Design the centre contact of a type N female port. Distances run along its axis from the block's end face, positive towards the plug.

It takes a pin of 1.60 to 1.68 mm. Its tip belongs between 23.65 and 24.16 mm. From 10 to 18.9 mm it runs in air in a 7 mm bore. Two PTFE sleeves with 3 mm bores fill -1.2 to 3.8 mm and 5 to 10 mm of a 10 mm seat; only they can hold it, against 27 N both ways. All of that is 50 ohm line.

Inside the block, copper strips are soldered to it: at most one on each side, faces 0.9 mm from the axis, the wider spanning -5.3 to -9.3 mm. This end should be thin, since its inductance balances a 0.75 pF gas tube. The opposite port's contact mirrors it about -12.3 mm.

It carries 375 W of radio signal and 10 kA surges of 8/20 µs. 6,000 a year.

A socket that must grip for years needs a spring metal, so this is phosphor bronze, turned from rod and silver plated for the radio current.

The shank is 3.04 mm: 60 × ln(7/3.04) = 50 ohm. Between the sleeves a collar 4.3 mm across and 1.2 mm long keeps 50 ohm in the 10 mm seat and takes the 27 N both ways.

The tip lies at 23.9 mm. The bore is 1.75 mm, clear of the largest pin. Two crossed 0.4 mm slots, 9 mm long, make four fingers, whose tips are then closed to 1.5 mm. The pin spreads each by 0.05 to 0.09 mm, for an estimated 0.8 to 1.4 N. A 60° mouth guides the pin in.

The tail is 1.6 mm, which leaves 0.1 mm for solder on each side, and ends at -8.9 mm. Being round, it can go in at any angle. A 10 kA surge warms its 2.0 mm² by about 10 K.

The model, in CadQuery:

```python
"""Contact. Turned with a straight bore and slit; then the four tips are closed in to the mouth."""

from math import radians, tan
import cadquery as cq

RECESS_DEPTH = 1.2
DRILL_POINT = 140
FLANGE_T = 2
BARREL_L = 26
SHELL_L = FLANGE_T + BARREL_L
MOUTH_DEPTH = 9.1  # to the shoulder that stops the plug
INSULATOR_L = 5
COLLAR_D, COLLAR_L = 4.3, 1.2  # 50 ohm in the air between the insulators
COLLAR_Z = INSULATOR_L - RECESS_DEPTH
SOCKET_D, SOCKET_AHEAD = 3.04, 5
SOCKET_TIP = SHELL_L - MOUTH_DEPTH + SOCKET_AHEAD
SOCKET_BORE, SOCKET_DEPTH, SOCKET_LEAD_D, SOCKET_LEAD = 1.75, 9.3, 2.2, 60  # the bore clears the largest pin
SLIT_W, SLIT_L = 0.4, 9  # four fingers
CLOSED_BORE = 1.5  # the tips are closed to this, and press on the pin with 0.8 to 1.4 N each
CONTACT_CHAMFER = 0.2  # leads the insulators on
TAIL_D, TAIL_L = 1.6, 8.9  # round and thin: its inductance balances the gas tube's capacitance


def point_length(d):
    """Height of the cone that a drill leaves."""
    return d / 2 / tan(radians(DRILL_POINT / 2))


def turned(*outline):
    """Round piece from its half section (radius, z)."""
    return cq.Workplane("XZ").polyline(outline).close().revolve(360, (0, 0, 0), (0, 1, 0))


mouth = CLOSED_BORE

root, floor, hub = SOCKET_TIP - SLIT_L, SOCKET_TIP - SOCKET_DEPTH, -RECESS_DEPTH
closed = (SOCKET_BORE - mouth) / 2
tip_r, lead_r = SOCKET_D / 2 - closed, SOCKET_LEAD_D / 2 - closed

contact = turned(
    (0, -TAIL_L), (TAIL_D / 2 - CONTACT_CHAMFER, -TAIL_L), (TAIL_D / 2, CONTACT_CHAMFER - TAIL_L),
    (TAIL_D / 2, hub), (SOCKET_D / 2 - CONTACT_CHAMFER, hub), (SOCKET_D / 2, hub + CONTACT_CHAMFER),
    # collar
    (SOCKET_D / 2, COLLAR_Z), (COLLAR_D / 2, COLLAR_Z), (COLLAR_D / 2, COLLAR_Z + COLLAR_L),
    (SOCKET_D / 2, COLLAR_Z + COLLAR_L),
    # shank, and the bore's floor
    (SOCKET_D / 2, root), (SOCKET_BORE / 2, root), (SOCKET_BORE / 2, floor),
    (0, floor - point_length(SOCKET_BORE)),
)

fingers = (
    cq.Sketch()
    .circle(SOCKET_D / 2)
    .circle(SOCKET_BORE / 2, mode="s")
    .rect(2 * SOCKET_D, SLIT_W, mode="s")
    .rect(SLIT_W, 2 * SOCKET_D, mode="s")
)
for finger in fingers.faces().vals():
    lean = cq.Vector(0, 0, SLIT_L) - finger.Center().normalized() * closed
    base = finger.moved(cq.Location(cq.Vector(0, 0, root)))
    contact = contact.union(cq.Workplane(obj=cq.Solid.extrudeLinear(base, lean)))

contact = contact.cut(
    turned((0, SOCKET_TIP), (lead_r, SOCKET_TIP), (0, SOCKET_TIP - lead_r / tan(radians(SOCKET_LEAD / 2))))
).cut(
    turned((tip_r - CONTACT_CHAMFER, SOCKET_TIP), (tip_r + 1, SOCKET_TIP),
           (tip_r + 1, SOCKET_TIP - CONTACT_CHAMFER - 1))
)

result = contact
```
